- The sliding member of a camera mast; it rises 300 mm and, with its load, weighs about 6 kg.
- Datum: the mast's axis; heights are above the floor, mast down.
- Guides: flat pads on four sides of an 80 mm tube, each brought to 0.05 mm from it by set screws, which take up its tolerance; 56 wide and 24 high, centred at 626 and 746 mm. All must stay covered when raised.
- Top: a plate's underside at 772 mm, with four M5 screws on a 66 mm square.
- Bottom: a plate with the same pattern. It and the drive nut need 22 mm above a floor at 288.
- Inside: a screw with 21 mm collars, 18 mm to one side of the axis, and a 35 mm duct, 18 mm to the other.
- Worst side load: 23 N at 1,192 mm in an emergency stop, mast up.
- Outdoors, wiped by a rubber lip at each stroke.
- 2,400 needed a year.

A constant section with flat, parallel sides suits extrusion, and 6063 gives a good surface for pads and wiper. The outside is 80 mm square with 4 mm corners.

Strength hardly matters: 23 N × 446 mm is 10 N m, which is about 0.4 MPa in this section. The room inside sets the wall. At 2.5 mm it leaves 75 mm, and the duct's far side, 35.5 mm from the axis, clears it by 2 mm.

Four filled corners carry 4.2 mm ports on the 66 mm square. Tapped M5, 15 mm deep at each end, they take both plates without welding or inserts.

The length follows from the two ends of travel. Raised, the tube must still reach below the lower pads' edge at 614 mm, so its parked end lies at 314 or lower; the nut needs it at 310 or higher. It ends at 312, which makes 460 mm. Anodising protects the sliding faces.

The part in CadQuery (millimetres):

```python
"""Lift tube."""

import cadquery as cq

LIFT_SIDE = 80
LIFT_LOW = 312
LIFT_TOP = 772
LIFT_PORTS = 66

length = LIFT_TOP - LIFT_LOW
level = cq.Workplane("XY", origin=(0, 0, LIFT_LOW))

# screw posts in the corners
posts = (
    level.rarray(LIFT_PORTS + 1, LIFT_PORTS + 1, 2, 2)
    .rect(11, 11)
    .extrude(length)
    .edges("|Z")
    .fillet(3)
)

tube = (
    level.rect(LIFT_SIDE, LIFT_SIDE)
    .extrude(length)
    .edges("|Z")
    .fillet(4)
    .cut(level.rect(LIFT_SIDE - 5, LIFT_SIDE - 5).extrude(length))
    .union(posts)
)

# ports, widened for 15 mm at both ends
tube = (
    tube.faces(">Z")
    .workplane(origin=(0, 0, LIFT_TOP))
    .rarray(LIFT_PORTS, LIFT_PORTS, 2, 2)
    .cboreHole(4.2, 5, 15)
    .faces("<Z")
    .workplane(origin=(0, 0, LIFT_LOW))
    .rarray(LIFT_PORTS, LIFT_PORTS, 2, 2)
    .hole(5, 15)
)

result = tube
```
